- Holds a camera beside a robot's tool flange, and must keep its aim when the plastic shell is off.
- Datum: the tool axis; z toward the tool, x toward the camera.
- End module: slot 28.4 mm wide from x 26 to 44, floor at z 12; M3 threads at (38.5, ±8.2); 3 mm dowels at (34, ±11), 4 mm proud. A light ring lies above z 38.5 out to x 44.
- Camera: 26 mm square, back at z 42.5, axis at x 74.5. From that axis: M3 threads at (−9, −9) and (9, 9), dowel holes at (−9, 9) and (9, −9).
- Circuit board behind it: M3 at x ±15 from the same axis.
- Shell: four screws at x 64 and 87, y ±19.5; one M3 at (49.5, 0).
- Wires pass from slot to camera, 9 × 14 mm; a lamp's lead passes the plate at (75.5, −20).
- A 50 N push at the camera's tip, z 110.
- 40 a year.

Alignment decides this part. Any joint between end module and camera could slip, so it is one piece, with two dowels at each end to locate it and screws only to clamp.

A deep foot, 28 mm wide, fills the slot and stops at z 38.3, under the light ring. From it a 5 mm plate, 48 mm wide, reaches behind the camera. The plate is weakest where it leaves the foot: 50 N with a 70 mm lever on a 28 × 5 mm section gives 3,500 / 117 = 30 MPa. That is about a ninth of the yield of 6061-T6.

A 10 × 16 mm window runs through the foot for the wires, between its two screws. A round notch in the plate's edge lets the lamp's lead past. The shell's four screws pass through 3.4 mm holes in the plate.

Bent sheet would spring and couldn't offer the deep foot. At 40 a year I mill it from a block.

CAD program (build123d, mm):

```python
"""Camera bracket."""

import math
from functools import cache
from build123d import *

UP = (Align.CENTER, Align.CENTER, Align.MIN)
OUTWARD = (Align.MIN, Align.CENTER, Align.MIN)
CUT = Mode.SUBTRACT
PITCH = {2.5: 0.45, 3: 0.5, 4: 0.7, 5: 0.8, 6: 1, 7: 0.75, 8: 1.25, 10: 1.5, 16: 2}
CLEAR = {3: 3.4, 4: 4.5, 5: 5.5, 6: 6.6, 8: 9, 10: 11}
CLOSE = 0.02
DOWEL = 3
DOWEL_LENGTH = 8
END_L = 43.5
LIGHT_W = 5
NECK_W, NECK_FLOOR, NECK_TOP = 28, 12, END_L - LIGHT_W - 0.2
NECK_X, NECK_WINDOW, NECK_HEADS = (31, 54), (10, 16, 23), 35.2  # the bracket's foot; its cable way: width, height, z; its screws' seat
NECK_SCREWS, NECK_DOWELS = ((38.5, -8.2), (38.5, 8.2)), ((34, -11), (34, 11))
CAMERA_X = 74.5
CAMERA_SEAM = 42.5
CAMERA_FRONT = 101
CAMERA_NOSE = ((CAMERA_SEAM, 44.6, 104.6, 58), (70, 45.2, 104, 57), (CAMERA_FRONT, 47, 101.5, 54))
CHIN_SCREW = (49.5, 0)
CAMERA_BOSSES, EXTENDER_MOUNTS = [(x, y) for x in (64, 87) for y in (-19.5, 19.5)], ((-15, 0), (15, 0))
CAMERA_MOUNTS, CAMERA_DOWELS = ((-9, -9), (9, 9)), ((-9, 9), (9, -9))
CAMERA_PLATE_X, CAMERA_PLATE_W = (59, 93), 48
CAMERA_PLATE = 5


def half_section(*corners):
    """A face to revolve about z, through corners (r, z); a third number chamfers the corner, or rounds it if negative."""
    points, rounds = [], []
    for k, (r, z, *edge) in enumerate(corners):
        here = Vector(r, 0, z)
        if edge and edge[0] > 0:
            for other in (corners[k - 1], corners[(k + 1) % len(corners)]):
                points.append(here + (Vector(other[0], 0, other[1]) - here).normalized() * edge[0])
        else:
            points.append(here)
            rounds += [(here, -e) for e in edge]
    face = Face(Wire.make_polygon(points))
    for here, radius in rounds:
        face = face.fillet_2d(radius, [face.vertices().sort_by_distance(here)[0]])
    return face


def tapped_hole(d, depth):
    """A blind thread at each location, with the tap drill's run-out and point."""
    core, floor = round(d - PITCH[d] + 0.01, 1) / 2, -depth - 2 * PITCH[d]
    section = half_section((0, 0), (d / 2, 0), (d / 2, -depth), (core, -depth), (core, floor), (0, floor - core * math.tan(math.radians(20))))
    add(Solid.revolve(section, 360, Axis.Z), mode=CUT)


def neck_window():
    with BuildSketch(Plane.YZ.offset(NECK_X[0])) as window:
        with Locations((0, NECK_WINDOW[2])):
            RectangleRounded(*NECK_WINDOW[:2], 3.5)
    return window.sketch


@cache
def make_camera_bracket():
    """One piece of metal from the end module to the camera, with two dowels and two screws at each."""
    (inner, outer), (near, far), step = NECK_X, CAMERA_PLATE_X, CAMERA_NOSE[0][1]
    with BuildPart() as bracket:
        with BuildSketch(Plane.XY.offset(NECK_FLOOR)) as plan:
            with Locations((inner, 0)):
                Rectangle(near - inner, NECK_W, align=(Align.MIN, Align.CENTER))
            with Locations((near, 0)):
                Rectangle(far - near, CAMERA_PLATE_W, align=(Align.MIN, Align.CENTER))
            for x, width, r in ((inner, NECK_W, 1), (near, NECK_W, 6.5), (near, CAMERA_PLATE_W, 3), (far, CAMERA_PLATE_W, 6)):
                fillet([v for v in plan.vertices() if math.dist((v.X, abs(v.Y)), (x, width / 2)) < 0.01], r)
            with Locations(((near + far) / 2, -CAMERA_PLATE_W / 2)):  # way of the lamp's lead
                Circle(6.5, mode=CUT)
        extrude(amount=CAMERA_SEAM - NECK_FLOOR)
        with Locations((outer, 0, 0)):
            Box(far, 2 * CAMERA_PLATE_W, CAMERA_SEAM - CAMERA_PLATE, align=OUTWARD, mode=CUT)
        with Locations((0, 0, NECK_TOP)):  # the light ring passes here
            Box(step, 2 * NECK_W, LIGHT_W, align=OUTWARD, mode=CUT)
            with Locations(*NECK_SCREWS):
                CounterBoreHole(CLEAR[3] / 2, 6 / 2, NECK_TOP - NECK_HEADS)
        extrude(neck_window(), amount=outer - inner, mode=CUT)
        with Locations((0, 0, NECK_FLOOR)), Locations(*NECK_DOWELS):
            Cylinder((DOWEL + CLOSE) / 2, DOWEL_LENGTH / 2 + 0.5, align=UP, mode=CUT)
        with Locations((0, 0, CAMERA_SEAM)):
            with Locations(CHIN_SCREW):
                tapped_hole(3, 7.8)
            with Locations(*CAMERA_BOSSES):
                Hole(CLEAR[3] / 2)
            for places, d in ((CAMERA_MOUNTS, CLEAR[3]), (CAMERA_DOWELS, DOWEL - 0.02), (EXTENDER_MOUNTS, 3)):
                with Locations((CAMERA_X, 0)), Locations(*places):
                    Hole(d / 2)
    return bracket.part


result = make_camera_bracket()
```
